- Job: one of two parallel links, one above the other, that carry a patrol robot's steering unit and let its wheel rise and fall.
- Datum: the pivot axis at the steering unit. The frame's pivot axis is parallel to it, 100 mm away.
- Both neighbours are 72 mm wide across the pivots. The steering unit reaches 12 mm past its axis toward the frame; the frame post starts 12 mm before its own.
- Pivots: 8 mm shoulder screws from each side, 12.2 mm between head and neighbour. Plastic bushes 8 × 10 mm, 4.5 mm long, flange 15 × 1 mm.
- A 38 mm spring, leaning 14.5°, passes through the upper link 47 mm from the datum. At the lower link, damper ears 40 mm wide reach 38 mm.
- Swing: −5.7° to +8.6°.
- Loads: 1.1 kN along the pivot axis at the steering unit, or 1.6 kN along the link.
- Wet, dusty surroundings.
- 400 a year, one shape for both levels.

The sideways 1.1 kN is the hard case. Two loose links would pass it on only by bending their pivots, so both sides and a web are milled as one H from 6061-T6.

Each side is 10 mm thick and starts 37.1 mm from the middle. That leaves room for a 1 mm bush flange and 0.1 mm of play beside the 72 mm neighbours. With the outer flange, 12 mm fills the 12.2 mm under the screw head.

The opening round the spring narrows to 44 mm, 3 mm clear each side, so the sides thicken toward the web. The web is 12 mm at its thinnest and 24 mm high.

If one side takes all the load, the short end at the frame sees 1,136 N × 16 mm / 400 mm³ = 45 MPa in bending, well below the alloy's yield.

The 10 mm bores are reamed in line, so that the bushes press in straight. Each bore takes one bush from outside and one from inside, so all eight mouths have a 0.5 mm chamfer. With only the four outer ones chamfered, half the bushes would start on a sharp edge. The arm is symmetrical top to bottom and left to right, so one part serves all eight places. It is tumbled and anodised.

CAD program (CadQuery, mm):

```python
"""Suspension arm.

The origin is the arm's middle, so the datum, the pivot axis at the steering unit, lies at x = -50.
+x points to the frame, y runs along the pivots and z is up.
PIVOT_X and POST_X count from the steering axis, which lies 48 mm beyond the datum, away from the frame.
"""

import cadquery as cq

ARM_L, ARM_W, ARM_T, BUSH_D, DAMPER_WAY = 100, 24, 10, 10, 22
PIVOT_X = 48
UPRIGHT_W = 72
UPRIGHT_POST = 24
ARM_IN = UPRIGHT_W / 2 + 1.1  # a bush's flange and its play
ARM_OUT = ARM_IN + ARM_T
POST_X = PIVOT_X + ARM_L - 12
LEAD_IN = 0.5


def lead_in(body, d):
    """Chamfers at the mouths of bores."""
    mouths = body.edges("%CIRCLE").filter(lambda e: abs(e.radius() - d / 2) < 1e-4)
    return mouths.chamfer(LEAD_IN)


ARM_WEB = POST_X - 4 - PIVOT_X - ARM_L / 2  # the web's back, from the arm's middle


def damper_fork():
    """The arm's opening round upright and damper; it narrows where the legs are bent most."""
    neck = UPRIGHT_POST / 2 + 3 - ARM_L / 2
    return (
        cq.Workplane("XY", origin=(0, 0, -ARM_W))
        .moveTo(0, -DAMPER_WAY)
        .lineTo(neck, -ARM_IN)
        .lineTo(-0.8 * ARM_L, -ARM_IN)
        .lineTo(-0.8 * ARM_L, ARM_IN)
        .lineTo(neck, ARM_IN)
        .lineTo(0, DAMPER_WAY)
        .threePointArc((DAMPER_WAY, 0), (0, -DAMPER_WAY))
        .close()
        .extrude(2 * ARM_W)
        .edges("|Z")
        .filter(lambda e: e.Center().x < -1)
        .fillet(10)
    )


def post_fork(r):
    return (
        cq.Workplane("XY")
        .box(ARM_L / 2, 2 * ARM_IN, 2 * ARM_W, centered=(False, True, True))
        .edges("|Z")
        .fillet(r)
        .translate((ARM_WEB, 0, 0))
    )


def make_suspension_arm():  # one piece like an H, so that its web carries the wheel's side load
    arm = (
        cq.Workplane("XZ", origin=(0, ARM_OUT, 0))
        .slot2D(ARM_L + ARM_W, ARM_W)
        .pushPoints([(-ARM_L / 2, 0), (ARM_L / 2, 0)])
        .circle(BUSH_D / 2)
        .extrude(2 * ARM_OUT)
        .cut(damper_fork())
        .cut(post_fork(4))
    )
    return lead_in(arm, BUSH_D)  # a bush is pressed in at each mouth


result = make_suspension_arm()
```
